An operator, often in gloves, turns a high-pressure needle valve with this part and may put 8 N m on it. It sits on a steel stem whose square, cut on a 7.94 mm round, tapers 1:10 from 7.02 mm across flats at the handle's underside to 6.24 mm at 7.8 mm above it. An M6 stud follows, threaded from 9.4 to 12.7 mm, for a nut 3 mm high and 10 mm across flats that pulls the handle down. Neighbouring valves stand 76.2 mm apart and their handles must clear by 12 mm at any angle; the valve's top is 17 mm below. It lives outdoors, and 6,000 are wanted a year.

A gloved hand grips a cross well at any angle. Four arms, 61 mm across, leave 15 mm to the next handle.

At 6,000 a year I die-cast it in zinc and plate it. The die also forms the square socket, which would otherwise need broaching. The socket narrows upward from 7.02 to 6.1 mm, so its taper serves as draft and wedges on the stem without play. The hub is 9.2 mm high, 1.4 mm above the end of the square, so the nut bears on the hub and can draw it down.

The arms narrow from 8.8 to 7.2 mm and rise 3 mm towards their tips. They are cored from below to side walls of about 2 mm, end walls of about 4 mm at the tips and a 2.6 mm roof, which saves metal and avoids thick sections. A 12 mm boss surrounds the socket, and four 2 mm ribs tie it to the walls. The outside is drafted from a flat parting plane, and its edges are rounded 1.5 mm for the hand.

The model, in FreeCAD:

```python
"""Handle."""

import math

import FreeCAD as App
import Part
from FreeCAD import Vector

HANDLE_R, ARM_TIP_W, ARM_ROOT_W, WEB_R, TIP_R, EDGE_R = 30.5, 7.2, 8.8, 13, 2.4, 1.5
HUB_H, HUB_FLAT_R, ARM_RISE, ARM_UNDER_RISE = 9.2, 8.5, 3, 2.4
PARTING_Z, DRAFT_UP, DRAFT_DOWN = 4.5, 4, 2
WALL, ROOF, BOSS_D, RIB_W, CORE_R, ROOF_R, CORE_DRAFT = 2, 2.6, 12, 2, 1.1, 0.5, 2.5
SOCKET_AF, SOCKET_R, SOCKET_TAPER = 6.1, 0.8, 10  # a square that widens 1:10 downward and wedges on the stem

ARM_LEAN = math.atan((ARM_ROOT_W - ARM_TIP_W) / 2 / HANDLE_R)
ARM_SIDE = ARM_ROOT_W / 2 * math.cos(ARM_LEAN)  # from the centre square to the line of an arm's side
WEB_C = (ARM_SIDE + WEB_R) / (math.sin(ARM_LEAN) + math.cos(ARM_LEAN))  # x and y of a web arc's centre

ORIGIN, Z_AXIS = Vector(0, 0, 0), Vector(0, 0, 1)


def turned(outline):
    """A solid of revolution about z, from its outline as (diameter, z)."""
    points = [Vector(d / 2, 0, z) for d, z in outline]
    return Part.Face(Part.makePolygon(points + points[:1])).revolve(ORIGIN, Z_AXIS, 360)


def dished(foot, top):
    """The room between two shallow cones that are flat at the hub, each as (height there, rise at the arms' tips)."""
    flat, rim = 2 * HUB_FLAT_R, 4 * HANDLE_R - 2 * HUB_FLAT_R
    return turned([(0, foot[0]), (flat, foot[0]), (rim, foot[0] + 2 * foot[1]),
                   (rim, top[0] + 2 * top[1]), (flat, top[0]), (0, top[0])]).rotated(ORIGIN, Z_AXIS, 45)


def smooth_wire(arcs, inset, z):
    """A closed wire of arcs and the lines tangent to them, moved in by the inset.

    The arcs are (x, y, radius), counterclockwise around the wire, with a negative radius where it is hollow.
    """
    centres = [Vector(x, y, z) for x, y, r in arcs]
    radii = [r - inset for x, y, r in arcs]
    count = len(arcs)

    # outward normal where each arc leaves for the next, and the length of the line between them
    normals, lengths = [], []
    for i in range(count):
        j = (i + 1) % count
        way, step = centres[j] - centres[i], radii[i] - radii[j]
        square = way.Length**2 - step**2
        length = math.sqrt(square) if square > 1e-6 else 0  # 0 where the arcs touch
        normals.append((way * step + Vector(way.y, -way.x, 0) * length) * (1 / way.Length**2))
        lengths.append(length)

    edges = []
    for i in range(count):
        j = (i + 1) % count
        before, after = normals[i - 1], normals[i]
        middle = before + after
        middle.normalize()
        c, r = centres[i], radii[i]
        edges.append(Part.Arc(c + before * r, c + middle * r, c + after * r).toShape())
        if lengths[i]:
            edges.append(Part.LineSegment(c + after * r, centres[j] + after * radii[j]).toShape())
    return Part.Wire(edges)


def drafted(arcs, z, height, angle):
    """An outline extruded from z, up or down, with sides that lean in by the angle."""
    inset = abs(height) * math.tan(math.radians(angle))
    return Part.makeLoft([smooth_wire(arcs, 0, z), smooth_wire(arcs, inset, z + height)], True, True)


def handle_outline():
    """The cross as it is on the parting plane."""
    tip_x = HANDLE_R - TIP_R
    tip_y = (ARM_SIDE - TIP_R - tip_x * math.sin(ARM_LEAN)) / math.cos(ARM_LEAN)
    arm = [(tip_x, -tip_y, TIP_R), (tip_x, tip_y, TIP_R), (WEB_C, WEB_C, -WEB_R)]
    arcs = []
    for _ in range(4):
        arcs += arm
        arm = [(-y, x, r) for x, y, r in arm]
    return arcs


def handle_form():
    """The outside of the handle: the cross, drafted both ways, with arms that rise to their tips."""
    outline = handle_outline()
    form = drafted(outline, PARTING_Z, HUB_H, DRAFT_UP)
    form = form.fuse(drafted(outline, PARTING_Z, -HUB_H, DRAFT_DOWN)).removeSplitter()
    form = form.common(dished((0, ARM_UNDER_RISE), (HUB_H, ARM_RISE))).removeSplitter()
    # the rims of the two dishes and of their flats; the only straight edges there are the cones' seams
    rims = [e for e in form.Edges
            if all(abs(v.Z - PARTING_Z) > 0.1 for v in e.Vertexes) and not isinstance(e.Curve, Part.Line)]
    return form.makeFillet(EDGE_R, rims)


def handle_pocket():
    """What the die cores out under one arm, up to the boss and the ribs that tie it to the walls"""
    end_r = HANDLE_R - 2 * WALL
    web_r = WEB_R + WALL

    # corner between the arm's side and its end
    side = ARM_SIDE - WALL - CORE_R
    along = math.sqrt((end_r - CORE_R)**2 - side**2)
    end_corner = (along * math.cos(ARM_LEAN) + side * math.sin(ARM_LEAN),
                  side * math.cos(ARM_LEAN) - along * math.sin(ARM_LEAN), CORE_R)

    # corners at the two ends of the rib, which runs along the diagonal
    off = RIB_W / 2 + CORE_R
    web_u = WEB_C * 2**0.5 - math.sqrt((web_r + CORE_R)**2 - off**2)
    boss_u = math.sqrt((BOSS_D / 2 + CORE_R)**2 - off**2)
    web_corner, boss_corner = [((u + off) / 2**0.5, (u - off) / 2**0.5, CORE_R) for u in (web_u, boss_u)]

    half = [end_corner, (WEB_C, WEB_C, -web_r), web_corner, boss_corner]
    plan = [(0, 0, end_r)] + half + [(0, 0, -BOSS_D / 2)] + [(x, -y, r) for x, y, r in reversed(half)]
    pocket = drafted(plan, 0, HUB_H + ARM_RISE - ROOF, CORE_DRAFT)

    # the roof rises with the arm
    slope = ARM_RISE / (HANDLE_R - HUB_FLAT_R)
    roof_z = HUB_H - ROOF
    above = Part.Face(Part.makePolygon([
        Vector(0, -HANDLE_R, roof_z - HUB_FLAT_R * slope),
        Vector(HANDLE_R, -HANDLE_R, roof_z + ARM_RISE),
        Vector(HANDLE_R, -HANDLE_R, 2 * HUB_H),
        Vector(0, -HANDLE_R, 2 * HUB_H),
        Vector(0, -HANDLE_R, roof_z - HUB_FLAT_R * slope),
    ])).extrude(Vector(0, 2 * HANDLE_R, 0))
    pocket = pocket.cut(above)
    return pocket.makeFillet(ROOF_R, [e for e in pocket.Edges if e.BoundBox.ZMin > 1])


def handle_socket():
    """The taper square hole for the stem, which the die cores from below"""
    mouth = SOCKET_AF + HUB_H / SOCKET_TAPER
    c = mouth / 2 - SOCKET_R
    corners = [(c, c, SOCKET_R), (-c, c, SOCKET_R), (-c, -c, SOCKET_R), (c, -c, SOCKET_R)]
    return drafted(corners, 0, HUB_H, math.degrees(math.atan(0.5 / SOCKET_TAPER)))


form, pocket, socket = handle_form(), handle_pocket(), handle_socket()
handle = form
for i in range(4):
    handle = handle.cut(pocket.rotated(ORIGIN, Z_AXIS, 90 * i))
handle = handle.cut(socket).removeSplitter()

result = handle
Part.show(result)
```
